Blade for the upper of two contra-rotating rotors on an indoor flying toy; two per toy, 1,000,000 a year. This rotor turns clockwise seen from above, at 2,400 rpm in hover and up to 2,900.

Datum: the blade's folding axis, 12 from the mast, x outward. A 1.5 pin on that axis crosses a slot 1.6 high between two arms 4.6 wide, which end 4.2 beyond the axis with their corners rounded to 1.2. A 1.6 post stands 3.4 from the pin, 24° from x toward the trailing side, and reaches from the slot's roof to 0.1 short of mid-height. It must stop the blade 45° back. Forward, the blade folds 90°, until its root lies against a block whose end slants 15° and stands 2.4 from the axis.

Four blades together lift 0.36 N at full power. The tip must stay within 82 of the mast. Blades hit walls, furniture and fingers, and must neither break nor cut. Every tenth of a gram counts.

Impact comes first, so the blade is PP, which bends and springs back. Injection moulding gives the curved section directly.

From pin to tip it measures 62.4. The chord narrows from about 18 to 10, since the fast outer part needs less area. It is cut from one arched surface, about 0.7 thick, which stands at about 19° near the root and 16° at the tip. That comes to about 0.6 g. Rounded tip corners soften a touch.

The root is flat and 1.48 thick, to turn freely in the slot, and it blends into the wing between 4.4 and 10 from the pin. The 1.7 hole is loose on purpose, so that spin alone swings the blade out.

The post runs in a curved groove only half the root's thickness deep, which leaves the other half whole round the pin. The groove's end makes the backward stop, and the root's 15° flank makes the forward one. A small flat at the inner end keeps the gate's scar off the grip.

CAD program (CadQuery, mm):

```python
"""Upper blade."""

import math
import cadquery as cq

UPPER = -1
RUNNING = 0.12  # room of the root in its slot, and of the post on each side in its groove
LEAD_IN = 0.15
GRIP_TOP_H = 2.6
GRIP_ARM_T = 1.0
BLADE_PIN_D = 1.5
BLADE_PIN_PLAY = 0.2
FOLD_BACK, FOLD_FORWARD = 45, 90  # a struck blade swings back until the post stops it, or forward until the flank of its root lies on the grip's block
STOP_R, STOP_D, STOP_ANGLE = 3.4, 1.6, -24  # the post runs in a groove of half the root's thickness, which leaves the root whole
ROOT_R, ROOT_FLARE, ROOT_FLANK, ROOT_GATE_X = 2.4, 15, 4, -2.2
ROOT_T, ROOT_FLAT, ROOT_BLEND = GRIP_TOP_H - GRIP_ARM_T - RUNNING, 4.4, 10
BLADE_L = 62.5
CAMBER = [(7.5, 2.2, 0.7), (-2.5, 0.2, 0.76), (-12.5, -4.8, 0.84)]  # y, height, thickness: from the leading side to the trailing side
BLADE_PLAN = [(4.2, 3.9, 1), (6.6, 6.3, 3), (60, 4.6, 5), (BLADE_L + 0.5, -5.0, 2), (13, -11.6, 3), (7.6, -3.9, 4)]  # x, y, corner radius


def polar(radius, angle):
    return radius * math.cos(math.radians(angle)), radius * math.sin(math.radians(angle))


def turned(points):
    """A profile of (radius, height) revolved about Z."""
    return cq.Workplane("XZ").polyline(points).close().revolve(360, (0, 0, 0), (0, 1, 0))


def seat_bore(d, mouth, end):
    """A round seat along Z from its mouth to its end, with a lead-in."""
    r, way = d / 2, math.copysign(1, end - mouth)
    return turned([(0, mouth), (r + LEAD_IN, mouth), (r, mouth + way * 2 * LEAD_IN), (r, end), (0, end)])


def blade_rows():
    """Sections from the flat root to the tip, in three runs: x, and (y, height, thickness) at three places across."""
    def row(x):
        t = min(max((x - ROOT_FLAT) / (ROOT_BLEND - ROOT_FLAT), 0), 1)
        share = t * t * (3 - 2 * t)
        return x, [(y, z * share, ROOT_T + (thick - ROOT_T) * share) for y, z, thick in CAMBER]
    blend = [ROOT_FLAT + (ROOT_BLEND - ROOT_FLAT) * k / 4 for k in range(5)]
    return [[row(x) for x in run] for run in ((-2 * ROOT_R, ROOT_FLAT), blend, (ROOT_BLEND, BLADE_L + 4))]


def section(x, across):
    """The closed outline of one section of the blade."""
    top, under = [[(y, z + side * thick / 2) for y, z, thick in across] for side in (1, -1)]
    return (
        cq.Workplane("YZ", origin=(x, 0, 0))
        .moveTo(*top[0])
        .spline(top[1:], includeCurrent=True)
        .lineTo(*under[-1])
        .spline(under[-2::-1], includeCurrent=True)
        .close()
        .val()
    )


hand = UPPER

root, blend, blade = [
    cq.Workplane(obj=cq.Solid.makeLoft([section(x, across) for x, across in run]))
    for run in blade_rows()
]
wing = root.union(blend).union(blade)

foot = cq.Vector(*polar(ROOT_R, 90 + ROOT_FLARE))
heel = foot + cq.Vector(*polar(ROOT_FLANK, ROOT_FLARE))
gate_y = math.sqrt(ROOT_R**2 - ROOT_GATE_X**2)
corners = [(heel.x, -heel.y), *[(x, y) for x, y, _ in BLADE_PLAN[::-1]], (heel.x, heel.y), (foot.x, foot.y)]
outline = (
    cq.Workplane("XY")
    .moveTo(ROOT_GATE_X, gate_y)
    .lineTo(ROOT_GATE_X, -gate_y)  # a flat keeps the gate's scar off the grip
    .threePointArc(polar(ROOT_R, 225), (foot.x, -foot.y))
    .polyline(corners, includeCurrent=True)
    .threePointArc(polar(ROOT_R, 135), (ROOT_GATE_X, gate_y))
    .close()
    .val()
)
plan = cq.Sketch().face(outline)
for x, y, radius in BLADE_PLAN:
    plan = plan.vertices(cq.selectors.NearestToPointSelector((x, y, 0))).fillet(radius).reset()
wing = wing.intersect(cq.Workplane("XY", origin=(0, 0, -10)).placeSketch(plan).extrude(20))

# the post's groove
start = STOP_ANGLE - FOLD_FORWARD
end = STOP_ANGLE + FOLD_BACK - math.degrees(RUNNING / STOP_R)
middle = (start + end) / 2
inner, outer = STOP_R - STOP_D / 2 - RUNNING, STOP_R + STOP_D / 2 + RUNNING
groove = (
    cq.Workplane("XY")
    .moveTo(*polar(inner, start))
    .threePointArc(polar(inner, middle), polar(inner, end))
    .tangentArcPoint(polar(outer, end), relative=False)
    .threePointArc(polar(outer, middle), polar(outer, start))
    .tangentArcPoint(polar(inner, start), relative=False)
    .close()
    .extrude(ROOT_T)
)
wing = wing.cut(groove).cut(seat_bore(BLADE_PIN_D + BLADE_PIN_PLAY, ROOT_T / 2, -ROOT_T))
if hand == UPPER:
    wing = wing.mirror("XZ")

result = wing
```
